The front axle of a tractor pushes fore and aft on its pivot with up to 15 kN, and the upright plate that holds the pivot needs bracing. That plate is 148 mm wide and 25 mm thick. It hangs from a horizontal foot whose underside lies 170 mm above the pivot's axis and reaches 97 mm ahead of the plate's front face. A round cap, 96 mm across, rocks about the axis directly in front of the plate, and it must stay free. The braces go in front of the plate, one on each side of the cap. Plate and foot are structural steel. Two braces go into each tractor, 20 a year.

Alone, the upright plate bends at the foot with 15 kN × 170 mm = 2,550 Nm. That is 165 MPa, and it reverses in a welded corner, which would crack in time. Two ribs in front deepen the section to 113 mm and bring the stress down to about 29 MPa.

Each rib is laser-cut from 15 mm S355 and welded to plate and foot. It is 88 mm deep at the foot, where the moment is greatest, and stops 9 mm short of the foot's edge to leave room for the weld. It tapers to 15 mm at the pivot's axis, where there is no moment left to carry. The corner between the two edges that are welded is taken off by 10 mm along each edge; the free corners are rounded to 8 mm. A square corner would land on the weld bead between plate and foot, and the rib couldn't seat against both. So near the middle of the section, the cut leaves the stress at about 29 MPa.

With its inner face 51 mm from the axis, the rib clears the rocking cap by 3 mm. A weld bead on that face would be wider than the gap, so the inner weld to the plate must stop 25 mm above the axis, where the cap's rim is 10 mm away. The outer weld runs the full height.

The model, in FreeCAD:

```python
"""Pivot gusset."""

import FreeCAD as App
import Part
from FreeCAD import Vector

FRONT_Z = 470
GUSSET = 15
PIVOT_FOOT = (240, 170, 20)
RAIL_LOW = 680
SUPPORT = (470, 500, 20)

SUPPORT_UP = RAIL_LOW - SUPPORT[2] - FRONT_Z
BLOCK_UP = SUPPORT_UP - PIVOT_FOOT[2]
outline = [
    Vector(0, BLOCK_UP - 10, 0),
    Vector(-10, BLOCK_UP, 0),
    Vector(-88, BLOCK_UP, 0),
    Vector(-88, BLOCK_UP - 20, 0),
    Vector(-15, 0, 0),
    Vector(0, 0, 0),
]  # the cut corner clears the weld bead between plate and foot
r = 8
thickness = GUSSET

profile = Part.Face(Part.makePolygon(outline + outline[:1]))
part = profile.extrude(Vector(0, 0, thickness))

# round both ends of the sloping edge
middles = [p + Vector(0, 0, thickness / 2) for p in outline[3:5]]
corners = [e for e in part.Edges if any(e.CenterOfMass.distanceToPoint(m) < 0.01 for m in middles)]

result = part.makeFillet(r, corners)
Part.show(result)
```
